Job: hold a brake light switch on the inner face of a footrest plate. A pedal below pulls the switch downwards through a spring, with 25 N at most.

Coordinates in mm from the lower frame hole: x rearward, y up, z inward from the plate's inner face. There is one M6 thread in the plate at (76, 94). The switch has an M12 threaded body with its own nuts. Its axis is vertical, at x = 63 and z = 18, and its lower nut seats at y = 66. The spring hooks into the switch's eye at y = 58, and slants up to 22° rearwards as the pedal goes down.

The bracket sits in spray and salt. It should be cheap, as the whole kit is made in small numbers: 400 a year, one bracket each.

At 400 a year a laser-cut blank with one bend is the cheapest route, with no press tool. I choose 2 mm DC01 steel, nickel plated after bending.

A flat leg lies on the plate and a ledge turns out at y = 66. The ledge is 20 mm wide and rounded about the 12.5 mm switch hole, which leaves 3.75 mm of metal round it. The hole's edge is 7.75 mm from the bend, so bending doesn't distort it. The inside bend radius equals the thickness.

The spring's 25 N acts 18 mm out. Across the 20 mm width at the bend that gives 450 N mm / 13.3 mm³ = 34 MPa.

The switch's eye is 13 mm in front of the screw and 36 mm below it, so the slanting pull tries to turn the bracket with up to 25 N × (13 cos 22° + 36 sin 22°) mm = 640 N mm, or 0.6 N m. Friction under one tight M6 screw holds that, and the leg narrows to a 7.5 mm radius lug round its 6.6 mm hole.

The model, in OpenSCAD:

```openscad
// Switch bracket.

$fn = 96;

CLEAR = 6.6;  // clearance hole, M6
BRACKET_T = 2;
BRACKET_BEND_R = 2;
BRACKET_W = 20;
BRACKET_FOLD = [63, 66];
BRACKET_SCREW = [76, 94];
BRACKET_LUG_R = 7.5;
BRACKET_SHOULDER = [65, 85, 10];  // x, y, radius
BRACKET_NECK = 8;
BRACKET_NECK_R = 10;
SWITCH_D = 12.5;  // the hole for the motorcycle's M12 switch, which its own nut sets
SWITCH_OUT = 18;  // its distance from the plate

x = BRACKET_FOLD[0];
y = BRACKET_FOLD[1];
half = BRACKET_W / 2;
outside = BRACKET_BEND_R + BRACKET_T;
center = [y + outside, outside];
eps = 0.01;

function polar(radius, angle, about = [0, 0]) =
    [about[0] + radius * cos(angle), about[1] + radius * sin(angle)];

function arc(radius, start, end, about) =
    let (steps = ceil(abs(end - start) * $fn / 360))
    [for (i = [0 : steps]) polar(radius, start + (end - start) * i / steps, about)];

// the angle at which the common tangent of two circles touches them
function tangent_angle(a, b) =
    let (
        d = [b[0] - a[0], b[1] - a[1]],
        way = atan2(d[1], d[0]) - asin((b[2] - a[2]) / norm(d))
    )
    (way + 360) % 360 - 90;

// The upright leg of the switch bracket, from the end of its bend.
module bracket_leg() {
    bend_end = y + BRACKET_T + BRACKET_BEND_R;
    circles = [
        [x + half + BRACKET_NECK_R, y + BRACKET_NECK, -BRACKET_NECK_R],
        [BRACKET_SCREW[0], BRACKET_SCREW[1], BRACKET_LUG_R],
        BRACKET_SHOULDER,
        [x - half + BRACKET_NECK_R, y + BRACKET_NECK, BRACKET_NECK_R]
    ];
    // the edge runs round the circles, tangent to each
    angles = [
        0,
        for (i = [0 : 2]) tangent_angle(circles[i], circles[i + 1]),
        180
    ];
    linear_extrude(BRACKET_T)
        difference() {
            polygon([
                [x - half, bend_end],
                [x + half, bend_end],
                for (i = [0 : 3]) each arc(circles[i][2], angles[i], angles[i + 1], circles[i])
            ]);
            translate(BRACKET_SCREW)
                circle(d = CLEAR);
        }
}

// The ends run into the leg and the switch plate by eps.
module bend() {
    translate([x - half, 0, 0])
        rotate([90, 0, 90])
            linear_extrude(BRACKET_W)
                polygon(concat(
                    arc(outside, 180, 270, center),
                    [[y + outside + eps, 0], [y + outside + eps, BRACKET_T]],
                    arc(BRACKET_BEND_R, 270, 180, center),
                    [[y + BRACKET_T, outside + eps], [y, outside + eps]]
                ));
}

module switch_plate() {
    translate([0, y + BRACKET_T, 0])
        rotate([90, 0, 0])
            linear_extrude(BRACKET_T)
                difference() {
                    union() {
                        translate([x - half, outside])
                            square([BRACKET_W, SWITCH_OUT - outside]);
                        translate([x, SWITCH_OUT])
                            circle(r = half);
                    }
                    translate([x, SWITCH_OUT])
                        circle(d = SWITCH_D);
                }
}

union() {
    bracket_leg();
    bend();
    switch_plate();
}
```
